- Closes an unused card opening in a server's rear wall but lets air out. Four per server, so 400,000 a year.
- Datum (mm): the wall's outer face is y 0, outward positive. x 0 is the face of a tab that stands out from the wall; z 0 is the opening's middle.
- The opening runs from x −102 to 3 and is 12 high. The wall is 1 thick. The next opening is 20.32 above. The underside of the server's cover lies 9.28 above the upper opening's middle, and the cover slides along y.
- The tab has an M3 nut at y 6.5, its screw entering from the −x side.
- At the far end, a bracket lies 0.9 inside the wall from x −114 to −131. It is fitted after this part. A raised seat begins at x −120.6.
- No load but a hand's push. Holes must stop fingers and radio noise.
- People handle it bare-handed.

One screw should be enough, so the other end has to hold itself. A toe 8 mm wide reaches to x −119.5 and slips 5.5 mm under the bracket. The gap there is 0.9 mm, which sets the sheet: 0.8 mm galvanised steel.

The blank lies against the inside of the wall. It is 17.6 mm high, so it overlaps the opening by 2.8 mm above and below, of which 1 mm lies flat and the rest is bend, and clears its neighbour by 2.7 mm. The upper blank clears the cover by 0.48 mm. At 18.4 mm high it would clear it by only 0.08 mm, and the play in its screw hole lets it rise 0.2 mm, so the cover could scrape on it. At the near end a tab bends out through the opening and lies flat on the wall's own tab. Its 3.4 mm hole gives the M3 screw some play.

Air passes through 28 square holes of 5 mm, in two rows at 6.2 mm pitch. They open 700 of the opening's 1,260 mm², and no finger gets through.

It is stamped in one piece with three bends. The outer edges are coined 0.2 mm on both faces, as it is handled without gloves.

Both long edges are folded inwards as flanges 4 mm deep overall, as a flat sheet would not stand a hand's push. Nothing backs it between tab and bracket, a span of 116 mm, and across the holes only 7.6 mm of flat sheet would be left, with a section modulus of 0.8 mm³. A push of 30 N in the middle gives 870 Nmm, which would be 1,070 MPa; the steel yields at about 250 MPa, so 7 N would already bend it for good. The flanges add two bends, raise the section modulus to 5.4 mm³ and bring the stress down to about 160 MPa.

The flanged plate runs on to x −110, 4 mm short of the bracket. That leaves 6 mm of flat toe before the bracket bears on it at x −116. A push of 30 N at the far end of the opening puts 26 N on the toe, which gives 160 Nmm and about 190 MPa. If the plate ended at x −106, it would be over 300 MPa.

The part in CadQuery (millimetres):

```python
"""Slot blank. Closes a card opening from inside; the origin lies where its tab meets the rear wall's tab."""

import cadquery as cq

T = 1
BEND_R = 1
COIN = 0.2
OVERHANG_Y = 716
BLANK_T = 0.8
BLANK_HALF = 8.8  # half the height, clear of the cover
FLANGE = 4  # depth overall
SLOT_X = (10, 112)
RISER_TAB = (-13, (54, 78))
SLOT_SCREW_Y = OVERHANG_Y + 6.5


def block(x, y, z):
    """A box between limits."""
    return cq.Workplane(origin=(x[0], y[0], z[0])).box(x[1] - x[0], y[1] - y[0], z[1] - z[0], centered=False)


t, length = BLANK_T, SLOT_X[1] - SLOT_X[0]
bend_x, bend_y = -t - BEND_R, BEND_R - T  # where the tab's bend runs out into the flats
fold_y, fold_z = -T - t - BEND_R, BLANK_HALF - t - BEND_R  # where the flanges' bends do

# bent tab
blank = (
    cq.Workplane("XY")
    .moveTo(-6, -T - t)
    .lineTo(bend_x, -T - t)
    .tangentArcPoint((0, bend_y), relative=False)
    .lineTo(0, 11)
    .lineTo(-t, 11)
    .lineTo(-t, bend_y)
    .tangentArcPoint((bend_x, -T), relative=False)
    .lineTo(-6, -T)
    .close()
    .extrude(4.8, both=True)
)
# plate, its long edges folded inwards as flanges
span = (-length - 8, -4)
plate = block(span, (-T - FLANGE, -T), (-BLANK_HALF, BLANK_HALF)).edges("|X and >Y").fillet(BEND_R + t)
hollow = block(span, (-T - FLANGE, -T - t), (t - BLANK_HALF, BLANK_HALF - t)).edges("|X and >Y").fillet(BEND_R)
blank = blank.union(plate.cut(hollow))
blank = blank.union(block((RISER_TAB[0] + 5.5 - SLOT_X[1], -length), (-T - t, -T), (-4, 4)))  # toe, caught between bracket and wall


def is_cut_edge(edge):
    """Edges longer than the sheet is thick, without the lines where the bends begin and end."""
    c = edge.Center()
    on_bend_line = abs(c.x - bend_x) < 0.01 or abs(c.y - bend_y) < 0.01
    on_fold_line = abs(c.y - fold_y) < 0.01 or abs(abs(c.z) - fold_z) < 0.01
    return edge.Length() > T and not on_bend_line and not on_fold_line


# coin the cut edges on both faces
blank = blank.edges().filter(is_cut_edge).chamfer(COIN)

# vent windows
windows = (
    cq.Workplane("XZ", origin=(-length / 2 - 2, -T, 0))
    .rarray(6.2, 6.2, 14, 2)
    .rect(5, 5)
    .extrude(t)
)
blank = blank.cut(windows)

# screw hole
screw_hole = (
    cq.Workplane("YZ", origin=(0, SLOT_SCREW_Y - OVERHANG_Y, 0))
    .circle(3.4 / 2)
    .extrude(-t)
)
blank = blank.cut(screw_hole)

result = blank
```
